- Carries the coil of an electromagnet inside a prosthetic knee.
- Datum: the coil's axis and its mid-plane.
- Core: a steel rod, 21.46 mm in diameter, passes through.
- Sleeve around the coil: 28.5 mm bore.
- Poles: their end faces stand 23.3 mm apart; the coil sits between the floors of their 3 mm deep recesses, 29.3 mm apart.
- Winding: 275 turns of 0.45 mm copper wire, 0.49 mm over its enamel.
- Leads: both leave at the same end, through a 3 mm hole in the pole centred 12.4 mm from the axis.
- Heat: the coil reaches about 70 °C and takes up to 10.4 W.
- Dry inside, with no outside load but the winding's pull.
- Yearly need: 1,500.

Only 3.5 mm lies between core and sleeve, and most of it belongs to copper. Glass-filled PBT stays stiff at 70 °C in a hub wall of 0.8 to 1 mm, and it moulds well at that thickness.

The hub is 23.5 mm across and the flanges stand 27.2 mm apart at its surface. Fifty-five turns take 26.95 mm, so five layers hold all 275. They build up to 28.4 mm at most, inside the sleeve's 28.5.

Five is an odd number, so the wire would end at the flange opposite its start. A groove 0.8 mm wide and 0.5 mm deep along the hub takes the start under the winding to the far flange. The last layer then ends at the 3 mm slot, where both leads leave. Under the groove the hub is only 0.34 mm thick at its ends and 0.48 mm in the middle. This strip is 0.8 mm wide and fills from both sides, but the first mouldings must show that it fills whole, and a close mandrel must back it while the coil is wound. The mandrel needs two halves, tapered like the bore and put in from both ends, as a straight one would leave 0.14 mm free under the thinnest places.

The bore widens by 0.55° from its middle to both ends, for two core pins. The flanges' inner faces slope 0.15 mm, so that the side jaws release.

The model, in FreeCAD:

```python
"""Bobbin."""

import math
import FreeCAD as App
import Part
from FreeCAD import Vector

BLADE_T, BLADE_GAP, INNER_BLADES = 0.15, 0.025, 66  # the knee brake's blades, stacked between the poles outside the sleeve
STACK = (2 * INNER_BLADES + 1) * (BLADE_T + BLADE_GAP) + BLADE_GAP
POLE_RECESS = 3
LEAD_D = 3
COIL_ROOM = STACK + 2 * POLE_RECESS
SPLINE_L = COIL_ROOM - 0.1
CORE_D = 21.5
BOBBIN_WALL = 1
BOBBIN_BORE = CORE_D + 0.05
BOBBIN_HUB = 23.5
BOBBIN_D = 28.3
BOBBIN_L = SPLINE_L
START_GROOVE_W, START_GROOVE_DEEP = 0.8, 0.5  # along the bobbin's hub
DRAFT = 0.55


def turned(*points):
    """A solid revolved about Z from (radius, z) corners."""
    corners = [Vector(0, r, z) for r, z in points]
    profile = Part.Face(Part.makePolygon(corners + corners[:1]))
    return profile.revolve(Vector(0, 0, 0), Vector(0, 0, 1), 360)


def bobbin_profile():
    """Half of the bobbin's section, from the bore's waist round one flange to the hub."""
    bore, rim, end = BOBBIN_BORE / 2, BOBBIN_D / 2, BOBBIN_L / 2
    return [(bore, 0), (bore + end * math.tan(math.radians(DRAFT)), end), (rim, end), (rim, end - BOBBIN_WALL + 0.15), (BOBBIN_HUB / 2, end - BOBBIN_WALL)]


half = bobbin_profile()
bobbin = turned(*half, *[(r, -z) for r, z in half[:0:-1]])
bobbin = bobbin.cut(Part.makeBox(LEAD_D, 10, 2 * BOBBIN_WALL, Vector(-LEAD_D / 2, BOBBIN_HUB / 2 + 0.3, BOBBIN_L / 2 - BOBBIN_WALL)))  # the leads leave here
# the wire's start runs under the winding to the far flange, so the last layer ends at the slot
bobbin = bobbin.cut(Part.makeBox(START_GROOVE_W, 10, BOBBIN_L, Vector(-START_GROOVE_W / 2, BOBBIN_HUB / 2 - START_GROOVE_DEEP, BOBBIN_WALL - BOBBIN_L / 2)))

result = bobbin
Part.show(result)
```
